Behind a servo motor's rear shield, a ring-shaped body houses the tachometer and carries the feedback socket. It must keep out coolant (IP65). z = 0 is the shield's face; z runs to the rear, angles from +x toward the top.

- Shield: register 119.92 mm, 5 high, with O-ring; four M5 threads on a 104 mm circle at 0°, 90° and so on; a 3 mm pin at (-18, -49).
- Tachometer: seat at z = 10, spigot 69.92 x 2.5 mm, flange 92.5 mm, three M3 screws on an 84.6 mm circle from 20°.
- Sleeve behind: face at z = 39, spigot 119.92 x 6 mm with O-ring.
- Four M4 screws on a 103 mm circle at 45° come from the rear as far as z = 21 and clamp sleeve and cover.
- M23 socket at 67.5°, middle z = 20.5, seat 64.6 from the axis: flange 26 mm square, barrel 18 mm, O-ring of 1.5 mm cord, four M2.5 on a 19.8 mm square. Some orders want it at 112.5°.
- 3,000 a year.

With bosses, ribs and pads on a thin ring, this is a die casting in A380. It parts round the outside at z = 19, where it is widest, 129.5 mm, and drafts toward both ends.

A web from z = 5 to 10 does the locating. It lies on the shield's register, while the skirt stops 0.2 mm short of the shield's face, so only one face seats. The tachometer's seat is turned on the other side of the web, round a 70 mm bore.

The M4 bosses are 8 mm across, end at z = 32.5 below the sleeve's spigot, and are each tied to the wall by a rib. Their threads run 13.5 mm deep.

Two flat pads are cast, one for each hand, and only the one in use is milled and bored. The room inside is 58.2 mm in radius at the web, which leaves about 1 mm under the M2.5 holes. They stay blind, so no coolant passes the socket's screws.

CAD program (CadQuery, mm):

```python
"""Collar."""

import math
import cadquery as cq

PITCH = {2.5: 0.45, 3: 0.5, 4: 0.7, 5: 0.8, 6: 1, 8: 1.25, 10: 1.5, 12: 1.75}  # ISO coarse threads
TAP_DRILL = {2.5: 2.05, 3: 2.5, 4: 3.3, 5: 4.2, 6: 5, 8: 6.8, 10: 8.5, 12: 10.2}
CLEAR = {2.5: 2.9, 3: 3.4, 4: 4.5, 5: 5.5, 8: 9}  # clearance holes
DRILL_POINT = 140
LEAD = 0.5  # lead-in chamfer of bores and spigots
STOCK = 0.5  # on the machined faces of die castings
DRAFT_OUT = 2
CAST_FILLET = 0.8
REBATE_H = 1.2
PIN_D = 3
REGISTER_D, REGISTER_H = 120, 5  # spigots at both ends of the collar
COLLAR_L = 39
COLLAR_PARTING = 19
COLLAR_D, COLLAR_FRONT_D, COLLAR_REAR_D = 129.5, 128.5, 127.5
SKIRT_GAP, WEB_TOP, WEB_BORE = 0.2, 10, 70
COLLAR_PCD, COLLAR_PIN_XY = 104, (-18, -49)  # four M5
PAD_W, PAD_R, PAD_ANGLE, PAD_MIDDLE = 30, 64.6, 22.5, 20.5
SOCKET_ANGLE = 90 - PAD_ANGLE
ROOM_R = 58.2  # inside, at the web; the wall keeps the holes of the socket screws blind
BOSS_D, BOSS_TOP, BOSS_THREAD = 8, 32.5, 13.5  # for the cover screws
COVER_PCD = 103
SIGNAL = dict(w=26, t=2.4, pitch=19.8, screw=2.5, d=23, h=20.4, barrel=18, deep=4, pin=1, turn=1, turns=8)  # M23 x 1
SIGNAL_HOLE = 18.5
SIGNAL_REBATE_D = 22.5
CARRIER_FLANGE_D = 92.5
TIMING_PCD = 84.6
TIMING_ANGLE = 20


def tan(degrees):
    return math.tan(math.radians(degrees))


def polar(radius, degrees):
    return radius * math.cos(math.radians(degrees)), radius * math.sin(math.radians(degrees))


def bolt_circle(pcd, count, start=0):
    return [polar(pcd / 2, start + 360 * k / count) for k in range(count)]


def square(pitch):
    return [(i * pitch / 2, j * pitch / 2) for j in (1, -1) for i in (1, -1)]


def turned(corners):
    """A solid of revolution from corners in (radius, z)."""
    return cq.Workplane("XZ").polyline(corners).close().revolve(360, (0, 0, 0), (0, 1, 0))


def inside(contour):
    """What a tool takes out within a bored contour."""
    return turned(contour + [(0, contour[-1][1]), (0, contour[0][1])])


def drill_depth(thread, depth):
    return depth + 2 * PITCH[thread]


def tapped(thread, depth):
    """A blind tapped hole down from z = 0."""
    r, deep = TAP_DRILL[thread] / 2, drill_depth(thread, depth)
    return turned([
        (0, 0), (thread / 2, 0), (thread / 2, -depth), (r, -depth),
        (r, -deep), (0, -deep - r / tan(DRILL_POINT / 2))]).val()


def radial(radius, degrees, z):
    """A place on a round wall: its z points outward, its x along the motor."""
    return cq.Workplane(cq.Plane(origin=(*polar(radius, degrees), z), xDir=(0, 0, 1), normal=(*polar(1, degrees), 0)))


COLLAR_XY = bolt_circle(COLLAR_PCD, 4)
COVER_XY, TIMING_XY = bolt_circle(COVER_PCD, 4, 45), bolt_circle(TIMING_PCD, 3, TIMING_ANGLE)
COLLAR_RECESS = [(REGISTER_D / 2 + LEAD, SKIRT_GAP), (REGISTER_D / 2, SKIRT_GAP + 0.8), (REGISTER_D / 2, REGISTER_H),
                 (WEB_BORE / 2, REGISTER_H), (WEB_BORE / 2, WEB_TOP + 1)]
COLLAR_MOUTH = [(REGISTER_D / 2 + LEAD, COLLAR_L), (REGISTER_D / 2, COLLAR_L - 1.2), (REGISTER_D / 2, BOSS_TOP)]
CARRIER_SEAT_R = CARRIER_FLANGE_D / 2 + 0.25
COLLAR_SEAT = [(CARRIER_SEAT_R, WEB_TOP + 1), (CARRIER_SEAT_R, WEB_TOP), (WEB_BORE / 2 + LEAD, WEB_TOP), (WEB_BORE / 2, WEB_TOP - LEAD)]
WEB_CAST_TOP = WEB_TOP + 0.3
SIGNAL_THREAD = 4.3


def collar_pad(height):
    """A flat pad on the +x side, with draft to both ends from the parting."""
    fall, ends = tan(1.2), (PAD_MIDDLE - PAD_W / 2 - 1, COLLAR_PARTING, PAD_MIDDLE + PAD_W / 2 - 1)
    wires = []
    for z in ends:
        less = abs(z - COLLAR_PARTING) * fall
        near, far, side = REGISTER_D / 2 + 0.5, height - less, PAD_W / 2 - less
        wires.append(cq.Wire.makePolygon(
            [cq.Vector(near, -side, z), cq.Vector(far, -side, z), cq.Vector(far, side, z), cq.Vector(near, side, z)],
            close=True))
    return cq.Workplane(obj=cq.Solid.makeLoft(wires, True))


def collar_room():
    """Round the bosses of the cover screws, each tied to the wall by a rib."""
    deep = BOSS_TOP + STOCK - WEB_CAST_TOP
    boss_r, rib = BOSS_D / 2 + deep * tan(DRAFT_OUT), (BOSS_D - 1.5) / 2
    neck = COVER_PCD / 2 + math.sqrt(boss_r**2 - rib**2)  # where the rib leaves the boss
    neck_r, neck_turn = math.hypot(neck, rib), math.degrees(math.atan2(rib, neck))
    wall_turn = math.degrees(math.asin(rib / ROOM_R))

    floor = cq.Workplane("XY", origin=(0, 0, WEB_CAST_TOP)).moveTo(*polar(ROOM_R, 45 - wall_turn))
    for angle in (45, 135, 225, 315):
        floor = (
            floor.lineTo(*polar(neck_r, angle - neck_turn))
            .threePointArc(polar(COVER_PCD / 2 - boss_r, angle), polar(neck_r, angle + neck_turn))
            .lineTo(*polar(ROOM_R, angle + wall_turn))
            .threePointArc(polar(ROOM_R, angle + 45), polar(ROOM_R, angle + 90 - wall_turn))
        )
    face = cq.Face.makeFromWires(floor.close().val())
    face = face.fillet2D(1.5 * CAST_FILLET, face.Vertices())
    return cq.Workplane("XY").add(face).extrude(deep, taper=-DRAFT_OUT).edges("<Z").fillet(CAST_FILLET)


def collar_casting():
    """Die casting, parted round its middle, with a pad for the socket and a blank one for the other hand."""
    s, bore = STOCK, REGISTER_D / 2
    return (
        turned([
            (COLLAR_FRONT_D / 2, SKIRT_GAP - s), (COLLAR_D / 2, COLLAR_PARTING), (COLLAR_REAR_D / 2, COLLAR_L + s), (bore - 0.25, COLLAR_L + s),
            (bore - 0.7, BOSS_TOP + s), (WEB_BORE / 2, BOSS_TOP + s), (WEB_BORE / 2 - s, WEB_CAST_TOP), (WEB_BORE / 2 - s - 0.4, REGISTER_H - s),
            (bore - s - 0.3, REGISTER_H - s), (bore - s + 0.1, SKIRT_GAP - s)])
        .cut(collar_room())
        .union(collar_pad(PAD_R + 0.7).rotate((0, 0, 0), (0, 0, 1), SOCKET_ANGLE))
        .union(collar_pad(PAD_R + 0.5).rotate((0, 0, 0), (0, 0, 1), 90 + PAD_ANGLE))
    )


signal_screw, cover_screw = tapped(2.5, SIGNAL_THREAD), tapped(4, BOSS_THREAD)

collar = (
    collar_casting()
    .cut(inside([(100, -1), (100, SKIRT_GAP)] + COLLAR_RECESS))
    .cut(inside([(100, COLLAR_L + 1), (100, COLLAR_L)] + COLLAR_MOUTH))
    .cut(inside(COLLAR_SEAT))
    .cut(radial(PAD_R, SOCKET_ANGLE, PAD_MIDDLE - 1).box(COLLAR_L, 2 * PAD_W, 5, centered=(True, True, False)))
)
collar = (
    collar.copyWorkplane(radial(PAD_R, SOCKET_ANGLE, PAD_MIDDLE))
    .pushPoints([(0, 0)])
    .cboreHole(SIGNAL_HOLE, SIGNAL_REBATE_D, REBATE_H, 9)
    .pushPoints(square(SIGNAL["pitch"]))
    .cutEach(lambda loc: signal_screw.moved(loc), True)
)
collar = (
    collar.copyWorkplane(cq.Workplane("XY", origin=(0, 0, BOSS_TOP)))
    .pushPoints(COVER_XY)
    .cutEach(lambda loc: cover_screw.moved(loc), True)
)
collar = (
    collar.copyWorkplane(cq.Workplane("XY", origin=(0, 0, COLLAR_L)))
    .pushPoints(COLLAR_XY)
    .hole(CLEAR[5])
    .pushPoints(TIMING_XY)
    .hole(3)  # M3
    .pushPoints([COLLAR_PIN_XY])
    .hole(PIN_D)
)

result = collar
```
